Six 50 A rectifiers deliver their current side by side, and one conductor for each pole gathers it: 300 A, continuous, 4,000 pieces a year. From the middle of the row, the rectifiers' M5 terminals lie at ±72, ±120 and ±168 mm and may be 0.5 mm out of place. Two M4 insulators carry the conductor at ±38 mm. The current leaves through an M8 joint 15 mm from the middle, to one side for plus and to the other for minus. That bolt can be reached only from the rear. The other pole's conductor runs parallel with its centre line 29 mm away, so stay within 24 mm of height. Current density may reach 3.5 A/mm², and 5 at a local neck.

Taking the current off near the middle halves the load: three rectifiers on each side give 150 A. A copper flat of 20 × 5 mm carries that at 1.5 A/mm², and at 2.1 beside the terminal holes.

The M8 joint decides the thickness. Its nut must be fixed in the bar, because nobody can hold it from the front, and a self-clinching nut needs a 10.5 mm hole. That leaves 9.5 × 5 mm, or 3.2 A/mm². In 3 mm copper the same neck would reach 5.3.

The terminal holes are 6 mm for M5 screws, which takes up the 0.5 mm of scatter. The bar is 356 mm long and ends 10 mm beyond the last holes.

All holes but the M8 one are symmetrical, so the same bar turned end for end serves the other pole. It is sawn from stock flat, drilled and tinned, with no bends.

The part in FreeCAD (millimetres):

```python
"""Collector bar."""

import FreeCAD as App
import Part
from FreeCAD import Vector

BAY_PITCH = 48
BAYS = [s * BAY_PITCH * (1.5 + i) for s in (-1, 1) for i in range(3)]
HOLD_Y = 38
BAR_T = 5
COLLECTOR_W = 20
COLLECTOR_L = 356
NUT_HOLE = 10.5
RISER_Y = 15
COLLECTOR_HOLE = 6


def both(half):
    return -half, half


def hole(y, diameter):
    return Part.makeCylinder(diameter / 2, BAR_T + 2, Vector(y, 0, -1))


bar = Part.makeBox(
    COLLECTOR_L, COLLECTOR_W, BAR_T, Vector(-COLLECTOR_L / 2, -COLLECTOR_W / 2, 0)
)
holes = [hole(y, COLLECTOR_HOLE) for y in BAYS]
holes += [hole(y, 4.5) for y in both(HOLD_Y)]
holes.append(hole(RISER_Y, NUT_HOLE))

result = bar.cut(holes)
Part.show(result)
```
